The soft tip of a toy dart has to stick to a window, and must never come off in a child's mouth. There are four darts to a toy, so 400,000 tips a year.

Datum: the front face of the collar on the dart's shaft, measured forward.

- The shaft is polypropylene. Ahead of its 5.6 mm collar stands a head 2.8 mm across and 5.7 mm long.
- The head has a barb, 3.4 mm across from 3.7 to 4.1 mm, which tapers to 2.2 mm at the end.
- The dart weighs about 1 g and hits with up to 0.05 J.
- Pull test: 67 N between tip and shaft.
- No hard part may reach what the dart hits.
- Skin contact and saliva; indoor use.

A tip pushed on by hand could be pulled off again, so this one is injection moulded straight over the shaft's head. TPE is soft enough to seal on glass, and a grade made for polypropylene bonds to it as well as locking behind the barb. On the head's plain 3.7 mm the bond area is π × 2.8 × 3.7 = 33 mm², so 67 N is about 2 MPa. That has to be tested.

The cup is 15 mm across and 2.8 mm deep. Its hollow covers 154 mm², so a vacuum of only 10 kPa holds 1.5 N, far more than a 1 g dart needs. The rim has a flat land 0.5 mm wide to seal on.

From collar to rim it is 11 mm long, which leaves 2.5 mm of TPE between the hollow and the shaft's end. The stem is 5.5 mm thick, flush with the collar.

One polished slide forms hollow and land, so no parting line crosses the seal. The gate is on the stem.

The part in FreeCAD (millimetres):

```python
"""Suction cup. Along X from its rim. Moulded over the shaft's barbed head, which keys it on."""

import FreeCAD as App
import Part
from FreeCAD import Vector

CUP_D = 15
CUP_STEM_D = 5.5
CUP_L = 11
CUP_DEEP = 2.8
CUP_LIP = 0.5
DART_HEAD_D, DART_HEAD_AT, BARB_D = 2.8, 5.3, 3.4

r, stem, head = CUP_D / 2, CUP_STEM_D / 2, DART_HEAD_D / 2

inside = Part.Arc(Vector(CUP_DEEP, 0), Vector(2.1, r / 2), Vector(0, r - CUP_LIP)).toShape()
lip = Part.makePolygon([Vector(0, r - CUP_LIP), Vector(0, r), Vector(CUP_LIP, r - 0.05)])
outside = Part.Arc(Vector(CUP_LIP, r - 0.05), Vector(2.6, 5), Vector(4, stem + 0.1)).toShape()
socket = Part.makePolygon([
    Vector(4, stem + 0.1),
    Vector(CUP_L, stem),
    Vector(CUP_L, head),
    Vector(DART_HEAD_AT + 2, head),
    Vector(DART_HEAD_AT + 2, BARB_D / 2),
    Vector(DART_HEAD_AT + 1.6, BARB_D / 2),
    Vector(DART_HEAD_AT, head - 0.3),
    Vector(DART_HEAD_AT, 0),
    Vector(CUP_DEEP, 0),
])
profile = Part.Face(Part.Wire([inside] + lip.Edges + [outside] + socket.Edges))
cup = profile.revolve(Vector(0, 0, 0), Vector(1, 0, 0), 360)

result = cup
Part.show(result)
```
